The upper deck of a spraying drone's centre frame closes the electronics bay and carries arm loads. 150 a year; outdoors, wet with chemicals. From the plate's centre:

- Four arm hinge blocks, 43 mm wide, lie on the 45 degree diagonals and reach out to 189 mm. Each has M4 screws at radii 148 and 160 mm and 4 mm pins at 154 mm, all 15.5 mm either side of the diagonal.
- At full thrust each block pushes inward along its diagonal with 1.56 kN.
- The bay's 1 mm walls stand at ±128 mm on all four sides and seal against the plate.
- A release ring beside each block must be reachable by finger from above.
- M3 spacers stand at (±58, ±160.5) and (±134, 0).
- A circuit board, x from -94 to -22 and y ±62, its corners rounded to 3 mm, must lift out.
- The hatch's M3 standoffs press into 4.2 mm holes at (±104, 0 and ±47) and (±25 and ±75, ±76).

The plate works in compression round a large opening, so I want a stiff flat sheet with accurate holes. I choose 2 mm 6061-T6, laser-cut and anodised. At 150 a year a cut outline needs no tool.

The opening is 196 × 140 mm with 20 mm corners, which lets the board out. It leaves a strip 42 mm wide at each end. Each corner's push has a 1.10 kN component along that strip. Less the hatch and spacer holes, the section is 34.4 × 2 mm, so the stress is 16 MPa. Buckling is the greater risk, and the spacer at the strip's middle holds it.

The corners run out to 193 mm, over the hinge blocks, but stay 45 mm wide so that a finger finds the ring. Wings at the sides reach 167 mm to take the outer spacers. Pin holes are 4 mm, without clearance, because the pins carry the load. Screw holes are 4.5 and 3.4 mm.

The part in build123d (millimetres):

```python
"""Top plate."""

from math import cos, radians, sin
from build123d import *

CLEARANCE = {3: 3.4, 4: 4.5, 5: 5.5}
CLINCH_D = 4.2  # self-clinching standoff M3
PLATE_T = 2
CORNERS = (-45, 45, 135, 225)  # nose left and right first
PLATE_EDGE, WING_HALF, WING_EDGE, WING_ROOT = 140, 80, 167, 88  # outline from above
SPACER_AT = (58, 160.5)
END_SPACER_X = 134  # at nose and tail, where thrust would buckle the top plate
OPENING = (196, 140)
OPENING_R = 20
HATCH_LAP = 12
HATCH_SCREW_X, HATCH_SCREW_Y = (-75, -25, 25, 75), (-47, 0, 47)
PIVOT_R = 185
STOP_X = -19
FORK_HALF = 21.5
FORK_SCREWS = [(x, y) for x in (-37, -25) for y in (-15.5, 15.5)]
FORK_PINS = [(-31, y) for y in (-15.5, 15.5)]
SPRING_PIN = (4, 8, 0.8)
LUG_R = 8


def four(x, y):
    return [(i * x, j * y) for i in (-1, 1) for j in (-1, 1)]


def turned(point, angle):
    x, y = point
    return x * cos(radians(angle)) - y * sin(radians(angle)), x * sin(radians(angle)) + y * cos(radians(angle))


def outline(corners):
    """A polygon; a third number rounds that corner."""
    with BuildSketch() as sketch:
        Polygon(*[c[:2] for c in corners], align=None)
        for x, y, radius in (c for c in corners if len(c) == 3):
            fillet(sketch.vertices().sort_by_distance((x, y, 0))[0], radius)
    return sketch.sketch


def plate_outline(tip):
    """Square with a wing on each side over the legs; the corners reach out to tip, as narrow as the forks, so that a finger finds the pull ring."""
    edge = lambda x, side: turned((PIVOT_R + x, side * (FORK_HALF + 1)), 45)
    corner = [(*edge(tip, -1), 2), (*edge(tip, 1), 2)]
    if tip > STOP_X:
        corner = [(*edge(STOP_X, -1), 4), *corner, (*edge(STOP_X, 1), 4)]
    quarter = [(PLATE_EDGE, WING_HALF, 10), *corner, (WING_ROOT, PLATE_EDGE, 4), (WING_HALF, WING_EDGE, 6)]
    half = quarter + [(-x, y, r) for x, y, r in reversed(quarter)]
    return outline(half + [(-x, -y, r) for x, y, r in half])


HATCH_SCREWS = [(side * (OPENING[0] + HATCH_LAP) / 2, y) for side in (-1, 1) for y in HATCH_SCREW_Y] + [(x, side * (OPENING[1] + HATCH_LAP) / 2) for side in (-1, 1) for x in HATCH_SCREW_X]
SPACERS = four(*SPACER_AT) + [(-END_SPACER_X, 0), (END_SPACER_X, 0)]
FORK_HOLES = [turned((PIVOT_R + x, y), a) for a in CORNERS for x, y in FORK_SCREWS]
PIN_HOLES = [turned((PIVOT_R + x, y), a) for a in CORNERS for x, y in FORK_PINS]


def frame_plate(tip):
    with BuildSketch() as sketch:
        add(plate_outline(tip))
        with Locations(FORK_HOLES):
            Circle(CLEARANCE[4] / 2, mode=Mode.SUBTRACT)
        with Locations(SPACERS):
            Circle(CLEARANCE[3] / 2, mode=Mode.SUBTRACT)
        with Locations(PIN_HOLES):
            Circle(SPRING_PIN[0] / 2, mode=Mode.SUBTRACT)
    return sketch.sketch


with BuildPart() as plate:
    with BuildSketch():
        add(frame_plate(LUG_R))
        RectangleRounded(*OPENING, OPENING_R, mode=Mode.SUBTRACT)
        with Locations(HATCH_SCREWS):
            Circle(CLINCH_D / 2, mode=Mode.SUBTRACT)
    extrude(amount=PLATE_T)

result = plate.part
```
